- Job: insulate one aluminium supercapacitor can in a two-cell backup pack. The can beside it may be 2.8 V apart, and the two are pressed together.
- Can, measured from its vent face: 12.5 mm diameter, 44.8 mm long, outer edges rounded 0.7 mm. A groove 3 mm wide and 0.7 mm deep is centred at 41.9 mm.
- Vent face: a scored cross, 8 mm across and centred, which must stay free to open.
- Other end: a rubber bung of 9.5 mm diameter with two leads. A circuit board lies against this end, so no can metal may touch it.
- The two leads look alike once clipped, so the jacket must also mark the minus lead.
- The pack's section is tight, so every tenth of a millimetre round the can counts.
- Air up to 55 °C; the cell accepts only brief heat.
- 200,000 a year.

The jacket has to separate only 2.8 V, so thickness is set by handling and by the tight section. I use PET shrink tube, 0.09 mm thick as bought and 0.1 mm once shrunk, which makes the cell 12.7 mm across. It is cut to length, slid on with a printed stripe on the side of the minus lead, and shrunk with a short heat. The program leaves the stripe out.

The tube is cut longer than the can so that it turns over both ends. On the vent face it stops at a 10 mm circle, 1 mm outside the scores all round. The cut and the shrinkage along the tube can easily vary by 0.5 mm, so an 8.2 mm circle, only 0.1 mm outside the scores, could lay film over their ends. At 10 mm the film is still turned over the can's edge, with 0.55 mm of it on the flat of the face. At the lead end it runs in to an 8 mm circle. An opening as wide as the 9.5 mm bung would just cover the metal rim where the board lies, and the same 0.5 mm could leave a ring of that rim bare. At 8 mm the film reaches 0.75 mm past the metal, over the rubber, and still stays clear of the leads. It also draws into the groove, which keeps it from sliding along the can.

The part in CadQuery (millimetres):

```python
"""Cell jacket. z = 0 is its outside at the vent end; the can's vent face lies at z = 0.1."""

import cadquery as cq

CAN_D, CELL_L, CAN_EDGE = 12.5, 45, 0.7
JACKET = 0.1
BARE_D = 10  # 1 outside the vent's scores all round
BEAD_AT, BEAD_W, BEAD_DEEP = 42, 3, 0.7  # the groove that squeezes the bung
LEAD_END_D = 8  # the film reaches 0.75 past the metal rim, over the 9.5 bung


def can(grow):
    """The can, or what lies so far outside it."""
    r, z0, z1 = CAN_D / 2 + grow, JACKET - grow, CELL_L - JACKET + grow
    return (
        cq.Workplane("XZ")
        .moveTo(0, z0)
        .lineTo(r, z0)
        .lineTo(r, BEAD_AT - BEAD_W / 2)
        .threePointArc((r - BEAD_DEEP, BEAD_AT), (r, BEAD_AT + BEAD_W / 2))
        .lineTo(r, z1)
        .lineTo(0, z1)
        .close()
        .revolve(360, (0, 0), (0, 1))
        .faces("<Z or >Z")
        .edges()
        .fillet(CAN_EDGE + grow)
    )


bare_end = cq.Workplane("XY").circle(BARE_D / 2).extrude(CELL_L / 2)
bung_end = cq.Workplane("XY", origin=(0, 0, CELL_L / 2)).circle(LEAD_END_D / 2).extrude(CELL_L / 2)

jacket = can(JACKET).cut(bare_end).cut(bung_end).cut(can(0))

result = jacket
```
